Between a pump's case and each of its heads goes a ring that seats the head and grips the diaphragm's rim. From the case's flat top, where there is a 90 mm opening and four M4 threads 8 mm deep at 52.5 mm radius, 45° off the axes, the head's plate (116 mm) rests at 21 mm; its 94.4 mm spigot reaches down 2 mm and needs 0.6 mm of play for heat. Under the spigot lies the diaphragm, 94 mm across with a working bore of 86 mm: a 0.25 mm film on a 2.2 mm web, with a rim bead 4.5 mm thick and 2.4 mm wide to be squeezed about 20%. Twelve M4 screws at 51.5 mm radius reach 12 mm into the ring, the rod pulls with 400 N, a technician must get fingers to the rim, and 4,000 are made a year.

Nearly every face is round, so the ring is turned from 6061-T6 tube, drilled, tapped and anodised.

An 89.9 mm spigot, 2 mm deep, centres it in the case. At the top a 95 mm seat takes the plate's spigot. Below it a groove leaves 5.85 − 2 − 0.25 = 3.6 mm for the 4.5 mm bead, a squeeze of 20%. Inside the groove stands a lip of 88 mm outside diameter, 1.4 mm high; the bead hooks behind it, so the web can't drag the rim inward.

The twelve rim threads run 13.5 mm deep, more than the screws reach. The four screws to the case sit in 8 mm counterbores below the top face, out of the plate's way.

Two notches, 18 mm wide and 4 mm deep, lie opposite each other between the screws. The rim lies 2 mm below the top, and fingers can lift it there.

The part in build123d (millimetres):

```python
"""Adapter."""

from build123d import *

OPENING_D = 90  # under each head
M4_CLEAR = 4.5
M4_CORE = 3.3
HEAD_D = 116
EDGE = 0.3
ADAPTER_H = 21
RIM_SCREWS = PolarLocations(51.5, 12, rotate=False).locations
RIM_THREAD = 13.5
ADAPTER_SCREWS = PolarLocations(52.5, 4, start_angle=45, rotate=False).locations
ADAPTER_SINK_D, ADAPTER_SINK, ADAPTER_SPIGOT = 8, 8, 2
NOTCHES, NOTCH_D, NOTCH_H = PolarLocations(47, 2, start_angle=15, rotate=False).locations, 18, 4  # to take the diaphragm's rim by, which lies 2 below the adapter's top
CHAMBER_D = 86
FIT = 0.1
SEAT_D = 95
SPIGOT_H = 2
FILM_T = 0.25
WEB_T = 2.2
BEAD_T = 4.5
BEAD_SQUEEZE = 0.9
LIP_D = 88
LIP_SEAT, BEAD_SEAT = SPIGOT_H + FILM_T + WEB_T, SPIGOT_H + FILM_T + BEAD_T - BEAD_SQUEEZE


def turned(*profile):
    """A solid of revolution about z, from its (radius, z) corners."""
    with BuildPart() as body:
        with BuildSketch(Plane.XZ):
            Polygon(*profile, align=None)
        revolve(axis=Axis.Z)
    return body.part


def ring(bore, outside, height):
    return turned((bore / 2, 0), (outside / 2, 0), (outside / 2, height), (bore / 2, height))


r, bore, lip, spigot = HEAD_D / 2, CHAMBER_D / 2, ADAPTER_H - LIP_SEAT, (OPENING_D - FIT) / 2
with BuildPart() as adapter:
    add(turned((bore, -ADAPTER_SPIGOT), (spigot - EDGE, -ADAPTER_SPIGOT), (spigot, EDGE - ADAPTER_SPIGOT), (spigot, 0), (r - EDGE, 0), (r, EDGE), (r, ADAPTER_H - EDGE), (r - EDGE, ADAPTER_H),
               (SEAT_D / 2 + EDGE, ADAPTER_H), (SEAT_D / 2, ADAPTER_H - EDGE), (SEAT_D / 2, lip), (bore + EDGE, lip), (bore, lip - EDGE)))
    with Locations((0, 0, ADAPTER_H - BEAD_SEAT)):
        add(ring(LIP_D, SEAT_D, BEAD_SEAT), mode=Mode.SUBTRACT)
    with Locations((0, 0, ADAPTER_H)):
        with Locations(*RIM_SCREWS):
            Hole(2, RIM_THREAD)
            Hole(M4_CORE / 2, RIM_THREAD + 2)
        with Locations(*ADAPTER_SCREWS):
            CounterBoreHole(M4_CLEAR / 2, ADAPTER_SINK_D / 2, ADAPTER_SINK)
        with Locations(*NOTCHES):
            Hole(NOTCH_D / 2, NOTCH_H)

result = adapter.part
```
